Vacuum for a wafer chuck is switched and measured at one block on an instrument's base. Its datum is the middle of its footprint; the base has M3 threads at (±18, -9). On top goes a three-port valve, 32 x 15 mm, with 2 mm ports in a row at 6.5 mm pitch (source, vent, chuck) and M3 screws 12.5 mm either side of the middle port. A vacuum sensor with an M5 stud, 4 mm long, and a 9 mm hexagon must read the chuck's side. Both tubes arrive from -y through M5 fittings with 10 mm hexagons, the chuck's at x = 6.5, and a breather with an M5 stud and an 8 mm hexagon serves the vent. The vacuum is 60 to 85 kPa, the air clean and dry. We build 300 a year.

The block replaces loose tees and tubes with drilled ways, so I want each way to be one straight hole with no plugs. It is milled from 6061, 44 x 30 x 16 mm, with the valve's sealing face cut in the first set-up.

Two 4.2 mm galleries run in from the tube side at x = ±6.5, 24 mm deep, and end just past the valve's outer ports. The vent comes from the opposite side, 9 mm deep, under the middle port. Three 2 mm drillings from the top meet them. The thinnest wall between galleries is 2.3 mm.

The fittings are 13 mm apart, enough for their 10 mm hexagons. Their axes lie 7 mm up, so the hexagons' corners clear the base by about 1 mm. The sensor's M5 hole sits over the chuck's gallery and breaks into it, 14 mm in front of the valve's port line, which keeps its hexagon clear of the valve. Two 3.4 mm holes pass long screws to the base.

The part in CadQuery (millimetres):

```python
"""Manifold."""

import cadquery as cq

PITCH = {2: 0.4, 2.5: 0.45, 3: 0.5, 4: 0.7, 5: 0.8}  # ISO 261 coarse
CLEAR = {2: 2.4, 2.5: 2.9, 3: 3.4, 4: 4.5}  # ISO 273 medium
MANIFOLD = (44, 30, 16)
MANIFOLD_SCREWS = [(-18, -9), (18, -9)]
PORT_X, PORT_Z, PORT_DEEP, VENT_DEEP, PORT_THREAD = 6.5, 7, 24, 9, 5.5
VALVE_Y = 7.5
VALVE_PORT_D = 2
VALVE_SCREW_X = 12.5
GAUGE_AT = (PORT_X, -6.5)
VALVE_PORTS = [(s * PORT_X, VALVE_Y) for s in (-1, 0, 1)]  # source, vent, chuck
VALVE_SCREWS = [(s * VALVE_SCREW_X, VALVE_Y) for s in (-1, 1)]


def tapped(body, points, d, deep):
    """A thread at its major diameter; a blind one is drilled three pitches deeper."""
    return (
        body.pushPoints(points)
        .hole(d, deep)
        .pushPoints(points)
        .hole(d - PITCH[d], deep + 3 * PITCH[d])
    )


MANIFOLD_PORTS = [(s * PORT_X, PORT_Z) for s in (-1, 1)]  # to the vacuum source, and to the chuck
VENT_PORT = [(PORT_Z, 0)]  # switched off, the valve lets air in here and frees the wafer

front = cq.Workplane("XZ", origin=(0, -MANIFOLD[1] / 2, 0))
back = cq.Workplane("ZX", origin=(0, MANIFOLD[1] / 2, 0))
top = cq.Workplane("XY", origin=(0, 0, MANIFOLD[2]))

block = cq.Workplane("XY").box(*MANIFOLD, centered=(True, True, False)).edges("|Z").fillet(2)

# M5 ports and their galleries
for side, ports, deep in ((front, MANIFOLD_PORTS, PORT_DEEP), (back, VENT_PORT, VENT_DEEP)):
    block = (
        block.copyWorkplane(side)
        .pushPoints(ports)
        .hole(5, PORT_THREAD)
        .pushPoints(ports)
        .hole(5 - PITCH[5], deep)
    )

block = block.copyWorkplane(top).pushPoints(VALVE_PORTS).hole(VALVE_PORT_D, MANIFOLD[2] - PORT_Z)
block = tapped(block, [GAUGE_AT], 5, PORT_THREAD)
block = tapped(block, VALVE_SCREWS, 3, 7.5)
block = block.pushPoints(MANIFOLD_SCREWS).hole(CLEAR[3])

result = block
```
